Picked medicine boxes are dropped by a robot arm into an open container on the robot's deck, and I'd like you to design it. It carries 50 N of boxes, and staff lift the boxes out by hand.

Take x to the right, seen from the robot's front, and y to the rear, from the middle of the wheel axle. The deck is flat. Free space on it runs from x −90 to 220 and y −45 to 190, where the heads of two deck screws begin, and the arm needs the sides kept below 60 mm. Four M4 threads lie under the deck, at x −55 and 137, y 12 and 172. A separate divider will stand inside, held by the two screws at x 137. Someone leaning in may push on the top of a side with 50 N. It should look clean beside white panels and wipe down easily. 300 a year.

An open tray with straight sides is one flat blank with four folds, so it needs neither mould nor weld. I use 2 mm 5052-H32, which folds without cracking at an inside radius of 2 mm, and powder-coat it white.

The tray is 266 × 191 mm outside and 48 mm high, inside the free space and below the arm's limit. Each side stops short of its neighbours, which leaves an open slot of about 3 mm at each corner. The folds then don't run into each other, and no medicine box fits through the gap.

A 50 N push at the top of a side bends it with 50 × 46 = 2.3 N m. At worst a hand pushes at one end, where only about 46 mm of the fold takes it: 2300 / (46 × 2² / 6) = 75 MPa. The sheet yields at no less than 160 MPa, so the side springs back. The boxes' weight goes straight into the deck.

Four 4.5 mm holes in the base take the screws. The front side also has an 11 mm hole near its top edge.

The sides have eight top corners, which would cut a hand that reaches in if they were left square. They are therefore rounded to 5 mm in the blank, and all edges are broken before coating.

The part in OpenSCAD (millimetres):

```openscad
// Bin.

$fn = 96;

CLEAR = 4.5;  // M4
BIN = [-76, 190, -5, 186];
BIN_H = 48;
BIN_T = 2;
BIN_CORNER = 5;  // hands reach in over the sides; all edges are also broken before coating
BIN_SCREWS = [for (x = [-55, 137], y = [12, 172]) [x, y]];
eps = 0.01;

// Points of an arc about a centre, from angle a0 to a1.
function arc(centre, r, a0, a1, n = $fn / 4) =
    [for (i = [0:n]) let (a = a0 + (a1 - a0) * i / n) centre + r * [cos(a), sin(a)]];

// A leg bent up from sheet that lies on z = 0, whose flat ends at the line a to b, with the edge on its right.
module flange(a, b, t, r, height, corner) {
    along = b - a;
    length = norm(along);
    translate(a) rotate(atan2(along.y, along.x))
        intersection() {
            // the bent section
            rotate([90, 0, 90]) linear_extrude(length) mirror([1, 0])
                polygon(concat(
                    [[-eps, 0]],
                    arc([0, r + t], r + t, -90, 0),
                    [[r + t, height], [r, height]],
                    arc([0, r + t], r, 0, -90),
                    [[-eps, t]]
                ));
            // the side's outline, with its top corners rounded
            rotate([90, 0, 0]) translate([0, 0, -1]) linear_extrude(r + t + 2)
                hull() {
                    translate([0, -1]) square([length, 1]);
                    for (x = [corner, length - corner])
                        translate([x, height - corner]) circle(corner);
                }
        }
}

t = BIN_T;
x0 = BIN[0] + 2 * t;
x1 = BIN[1] - 2 * t;
y0 = BIN[2] + 2 * t;
y1 = BIN[3] - 2 * t;
corners = [[x0, y0], [x1, y0], [x1, y1], [x0, y1]];

difference() {
    union() {
        translate([x0, y0, 0]) cube([x1 - x0, y1 - y0, t]);
        for (i = [0:3])
            flange(corners[i], corners[(i + 1) % 4], t, t, BIN_H, BIN_CORNER);
    }
    for (p = BIN_SCREWS)
        translate([p.x, p.y, -eps]) cylinder(d = CLEAR, h = t + 2 * eps);
    translate([BIN[0] + 49, BIN[2] - eps, BIN_H - 12]) rotate([-90, 0, 0])
        cylinder(d = 11, h = t + 2 * eps);
}
```
